In a mower's deck lift, flat steel eyes swing beside flat levers. Each joint has an M8 bolt tightened to 15 N m, yet the eye must stay free. Design the piece that makes both possible.

- Lever: flat face, 8.4 mm bolt hole.
- Eye: 5 mm thick, bored 12.3 mm, its near face 2 mm from the lever.
- Far side: a standard M8 washer, 16 mm outside, and a lock nut or bolt head.
- Motion: about 53 degrees, slow, a few times an hour.
- Load across the joint: up to 2,900 N in a knock.
- Wet and dusty.
- Yearly need: 3,200.

The bolt must clamp something solid while the eye turns on it, so this is a sleeve slightly longer than the eye, with a collar that keeps the eye off the lever.

The neck is 11.9 mm in the 12.3 mm eye. Overall length is 7.4 mm: a 1.8 mm collar, the 5 mm eye and 0.6 mm of end play, so paint or grit doesn't lock the joint. The 19 mm collar gives the eye a broad face to run against.

Tightening to 15 N m pulls about 15 / (0.2 × 0.008) = 9,400 N. The neck's end has about 45 mm² under the washer, so it sees some 210 MPa, which drawn free-cutting bar carries. The knock presses on the eye with 2,900 / (11.9 × 5) = 49 MPa.

I turn it complete from bar and plate it with zinc. When the joint wears, the bush is the cheap half to change.

CAD program (build123d, mm):

```python
"""Link bush."""

from build123d import *

LEVER_T = 5
PIN_D = 12
PIN_COLLAR = 2
PIN_PLAY = 0.4


def outline(*corners):
    """A flat shape through corners (x, y), or (x, y, radius) where they are round."""
    with BuildSketch() as flat:
        Polygon(*[c[:2] for c in corners], align=None)
        for c in corners:
            if len(c) > 2:
                fillet(flat.vertices().sort_by_distance((*c[:2], 0))[0], c[2])
    return flat.sketch


def turned(*profile):
    """A round piece from its half section (radius, z)."""
    with BuildPart() as piece:
        with BuildSketch(Plane.XZ):
            add(outline(*profile))
        revolve(axis=Axis.Z)
    return piece.part


LINK_BUSH = (19, PIN_D - 0.1, 8.2, PIN_COLLAR + LEVER_T + PIN_PLAY)  # collar, neck, bore, length

collar, neck, bore, length = LINK_BUSH

result = turned((bore / 2, 0), (collar / 2, 0), (collar / 2, PIN_COLLAR - 0.2), (neck / 2, PIN_COLLAR - 0.2), (neck / 2, length - 0.3), (neck / 2 - 0.3, length), (bore / 2, length))
```
